Background: a robot vacuum's floor roller is taken out by its user to remove hair. The last gear of the drive stays behind in its housing and must let the roller go.

Distances are along the roller's axis from the housing's mounting face, outward positive.
- Pinion: acetal, 10 teeth, module 0.7, profile shift +0.4; centres 14 mm apart; ratio 3 to 1.
- Housing: acetal. Its bearing sleeve has a bore of 12.35 mm at +2.3, narrowing to 12.13 mm at -8. Its thrust face, 15 mm across, is at +2.3.
- Cover: a 3 mm stud, 7.6 mm off the axis, limits outward play at +8.9.
- Roller: a square stub of 6 mm at its root, tapered 4° a side, ending at -4. The roller is tilted 7° as it comes out.
- 1,270 rpm, 0.04 N m; 0.1 N m in a jam.
- Dusty, greased once. 60,000 a year.

Pinion and sleeve are both acetal, so this gear is PA6: unlike plastics rub with less wear and noise.

Thirty teeth, 6 mm wide, have a profile shift of -0.4 to match the pinion's and keep the 14 mm centres. In a jam the tooth force is 100 / 10.5 = 9.5 N. A tooth is 1.5 mm high and 0.97 mm thick at its root, so with all the force at one tip the root bears 6 x 9.5 x 1.5 / (6 x 0.97²) = 15 MPa. Moist PA6 yields at about 40 MPa, so the tooth holds.

A journal runs inward from the gear. It is 12.1 mm across at the teeth and tapers with the sleeve, so the play is about 0.25 mm along its whole length. The gear has 0.3 mm of end play on each side.

The journal's end has a square socket 6.5 mm wide and 5.5 mm deep. The half millimetre of play and the stub's taper let the roller tilt out. A hollow from the other side leaves a 2 mm web behind the socket and a 2.1 mm wall in the journal. The ring under the teeth stays about 5.4 mm thick, as the stud and the thrust face need its two sides; it is the place where the part can sink, so the gate feeds it directly.

The mould is gated beside that hollow, inside the stud's track, so no gate mark rubs.

The part in FreeCAD (millimetres):

```python
"""Roller gear."""

import math
import FreeCAD as App
import Part
from FreeCAD import Vector

DRAFT = 0.6
TOOTH_PLAY = 0.06
WHEEL_PLAY = 0.12
DRIVE_SQUARE = 6
ROLLER_GEARS = (0.7, 10, 30)
ROLLER_SHIFT = 0.4
COUNTER_ANGLE, ROLLER_POSE = 60, 45


def polar(r, angle, z):
    return Vector(r * math.cos(math.radians(angle)), r * math.sin(math.radians(angle)), z)


def lean(angle):
    return math.tan(math.radians(angle))


def oblong(x0, x1, y0, y1, z):
    return Part.makePolygon([Vector(x0, y0, z), Vector(x1, y0, z), Vector(x1, y1, z), Vector(x0, y1, z), Vector(x0, y0, z)])


def pad(x0, x1, y0, y1, root, tip, draft=DRAFT):
    """An oblong at height root, narrowing by the draft to height tip."""
    inset = abs(tip - root) * lean(draft)
    return Part.makeLoft([oblong(x0, x1, y0, y1, root), oblong(x0 + inset, x1 - inset, y0 + inset, y1 - inset, tip)], True, True)


def peg(d, root, tip, at=(0, 0), draft=DRAFT):
    """A round boss, or the pin for a hole: d at its root."""
    high = abs(tip - root)
    return Part.makeCone(d / 2, d / 2 - high * lean(draft), high, Vector(*at, root), Vector(0, 0, tip - root))


def gear(module, teeth, shift, z0, z1, gap_first=False, addendum=0.9):
    """Involute spur teeth, 20 degrees; a tooth, or a gap, lies on +x."""
    pitch, press = module * teeth / 2, math.radians(20)
    base, root, tip = pitch * math.cos(press), pitch - (1.25 - shift) * module, pitch + (addendum + shift) * module
    play = WHEEL_PLAY if teeth > 20 else TOOTH_PLAY
    bottom = min(z0, z1)

    def involute(r):
        a = math.acos(base / r)
        return math.tan(a) - a

    def half(r):
        thickness = module * (math.pi / 2 + 2 * shift * math.tan(press)) - play
        return math.degrees(thickness / (2 * pitch) + involute(pitch) - involute(max(r, base)))

    def on(r, side, n):
        return polar(r, (n + gap_first / 2) * 360 / teeth + side * half(r), bottom)

    low, edges = max(base, root), []
    for k in range(teeth):
        if low > root:
            edges.append(Part.LineSegment(on(root, -1, k), on(low, -1, k)).toShape())
        edges.append(Part.Arc(on(low, -1, k), on((low + tip) / 2, -1, k), on(tip, -1, k)).toShape())
        edges.append(Part.LineSegment(on(tip, -1, k), on(tip, 1, k)).toShape())
        edges.append(Part.Arc(on(tip, 1, k), on((low + tip) / 2, 1, k), on(low, 1, k)).toShape())
        if low > root:
            edges.append(Part.LineSegment(on(low, 1, k), on(root, 1, k)).toShape())
        edges.append(Part.LineSegment(on(root, 1, k), on(root, -1, (k + 1) % teeth)).toShape())
    return Part.Face(Part.Wire(edges)).extrude(Vector(0, 0, abs(z1 - z0)))


ROLLER_GEAR_Z = (8.6, 2.6)

half = DRIVE_SQUARE / 2 + 0.25
wheel = gear(ROLLER_GEARS[0], ROLLER_GEARS[2], -ROLLER_SHIFT, *ROLLER_GEAR_Z, True)
wheel.rotate(Vector(0, 0, 0), Vector(0, 0, 1), -COUNTER_ANGLE)
wheel = wheel.fuse(peg(12.1, ROLLER_GEAR_Z[1], -9)).removeSplitter()

socket = pad(-half, half, -half, half, -9, -3.5)  # square drive socket
socket.rotate(Vector(0, 0, 0), Vector(0, 0, 1), ROLLER_POSE)
wheel = wheel.cut(socket).cut(peg(8, ROLLER_GEAR_Z[0], -1.5))

result = wheel.removeSplitter()
Part.show(result)
```
